A finished rotor needs metal at each end that can be drilled away to balance it. The rotor weighs about 0.3 kg, turns at 6,000 rpm, and should reach grade G2.5.

One ring goes at each end, so 6,000 a year. Both press onto straight-knurled shaft seats, 12.035 mm over the knurls, and sit square: the front one against the rotor core, the rear one against a 15 mm shaft collar. The seats are 3 mm long. Strong six-pole magnets, 25.7 mm across, begin right behind the front ring, and their flux must not be short-circuited.

The windings surround the rings at a radius of 14.67 mm, and 2.5 mm must stay free between copper and metal, as basic insulation for 230 V.

Brass is the choice here: it does not carry the magnets' flux, it is heavy for its size, and it drills cleanly. The ring is parted from bar, and the bore is reamed to 12 mm for 0.035 mm of interference on the shaft.

Weight works best far from the axis. The windings allow a radius of 14.67 - 2.5 = 12.17 mm, or 24.34 mm across. A ring 24.5 mm across would leave only 2.42 mm to the copper, 0.08 mm too little. The ring is therefore 24 mm across and leaves 14.67 - 12 = 2.67 mm, with 0.17 mm to spare for turning and run-out. It is 3 mm thick, to fill its seat.

G2.5 at 6,000 rpm allows 2.5 / 628 = 0.004 mm of offset, or about 1.2 g mm for the whole rotor. A drilled spot 3 mm across and 2 mm deep, 9 mm from the axis, removes 0.12 g and corrects about 1.1 g mm. A few such spots give useful range, and the ring is never drilled through. Both rings are the same, so they cannot be mixed up.

The model, in FreeCAD:

```python
"""Balance ring."""

import FreeCAD as App
import Part
from FreeCAD import Vector

EDGE = 0.3
BALANCE_D, BALANCE_BORE, BALANCE_T = 24, 12, 3  # pressed over straight knurls; the outside stays over 2.5 from the windings


def sleeve(outside, bore, length, edge=EDGE):
    body = Part.makeCylinder(outside / 2, length).cut(Part.makeCylinder(bore / 2, length))
    rims = [e for e in body.Edges if isinstance(e.Curve, Part.Circle)]
    return body.makeChamfer(edge, rims)


ring = sleeve(BALANCE_D, BALANCE_BORE, BALANCE_T)

result = ring
Part.show(result)
```
